We build our own hydraulic cylinder for a ring bender, 150 a year, and need the piece that shuts its upper end for good. Service is done from the other end, where the gland unscrews.

The barrel is a weldable steel tube, 85 mm outside with a 70 mm bore. At its top the bore opens to 73 mm over a depth of 12 mm, which leaves a shoulder 1.5 mm wide. The barrel is honed after this end is shut.

The oil reaches 150 bar, so 57.7 kN pushes the piece outward each time the roll is fed down. At the top of the stroke the piston's hub, 50 mm across, stops against its inner face with up to 38.9 kN. The end must stay tight through years of such cycles, in a dusty workshop. Nothing else is mounted on it.

Since this end never opens, a plain disc welded into the barrel is enough: no thread, no seal. It is turned from S355 bar, which welds readily to the tube.

The disc is 72.9 mm across, an easy fit in the 73 mm seat, and 12 mm thick, so it ends level with the barrel. Even if its edge were free to tilt, the pressure would stress it to 1.24 × 15 × 35²/12² = 158 MPa, well below S355's yield.

The weld carries the whole 57.7 kN, so it should reach through the full thickness. The rim is bevelled at 35 degrees to the axis; the outer face narrows to 57.5 mm and lets the torch down to the root. Only the lowest 1 mm stays cylindrical, to locate the disc. The barrel's shoulder lies under that root and backs the weld. The inner face is flat, as a stop for the piston.

CAD program (CadQuery, mm):

```python
"""Cylinder cap. Lies on a shoulder in the barrel, which backs a weld through its whole thickness; the bevel is drawn unfilled"""

import math
import cadquery as cq


def tan(degrees):
    return math.tan(math.radians(degrees))


CAP_T = 12
CAP_SEAT = 73
CAP_ROOT = 1
CAP_BEVEL = 35

radius = (CAP_SEAT - 0.1) / 2
result = (
    cq.Workplane("XZ")
    .polyline([
        (0, -CAP_T),
        (radius, -CAP_T),
        (radius, CAP_ROOT - CAP_T),
        (radius - (CAP_T - CAP_ROOT) * tan(CAP_BEVEL), 0),
        (0, 0),
    ])
    .close()
    .revolve(360, (0, 0, 0), (0, 1, 0))
)
```
